Cables for a robot's wrist pass through the middle of a greased reducer, and a tube has to keep the two apart. It is fixed in a ring that turns with the forearm, in a 34 mm bore 7 mm long; all distances run from that bore's outer end. An O-ring of 2.5 mm cord must seat round the tube just behind the bore, where the reducer's face, at 9 mm, squeezes it to 2 mm. From there the tube passes the reducer's 31 mm bore. A lip seal for a 30 mm shaft, fixed in the elbow, runs on it between 118.5 and 125.5 mm, and is pushed over the free end at assembly. The tube turns ±180° at up to 273°/s. Small plugs go through it one at a time, so it should be as wide inside as it can. 800 tubes a year.

A 30 mm outside fits the seal and clears the reducer's bore by 0.5 mm all round. With a 2.5 mm wall the bore is 25 mm for the plugs.

C45 tube is turned, and two places are ground: the collar, for its press fit, and the track of the seal. The lip runs at only 0.015 m × 4.8 rad/s = 0.07 m/s, so the track isn't hardened.

The collar is 34 mm with 0.04 mm of interference, which holds the tube without screws. It is 8.5 mm long, 1.5 more than the bore, and the part that stands out carries the O-ring. The tube is 132 mm long, 6.5 past the seal. Its free end tapers at 20° so that it opens the lip without cutting it, and both ends of the bore are chamfered for the cables.

The part in CadQuery (millimetres):

```python
"""J4 cable tube."""

import math
import cadquery as cq

SEAL_LEAD = 20  # degrees of the cones that open the lips of the seals
TUBE4 = (30, 25, 34, 8.5, 132, 0.04)

outside, bore, collar, collar_long, long, press = TUBE4
r, end = (collar + press) / 2, (outside + bore) / 4
lead = round((outside / 2 - end) / math.tan(math.radians(SEAL_LEAD)), 1)

section = [
    (bore / 2, 1),
    (bore / 2 + 1, 0),
    (r - 0.5, 0),
    (r, 0.5),
    (r, collar_long - 0.5),
    (r - 0.5, collar_long),
    (outside / 2, collar_long),
    (outside / 2, long - lead),
    (end, long),
    (bore / 2 + 0.6, long),
    (bore / 2, long - 0.6),
]

result = cq.Workplane("XZ").polyline(section).close().revolve(360, (0, 0, 0), (0, 1, 0))
```
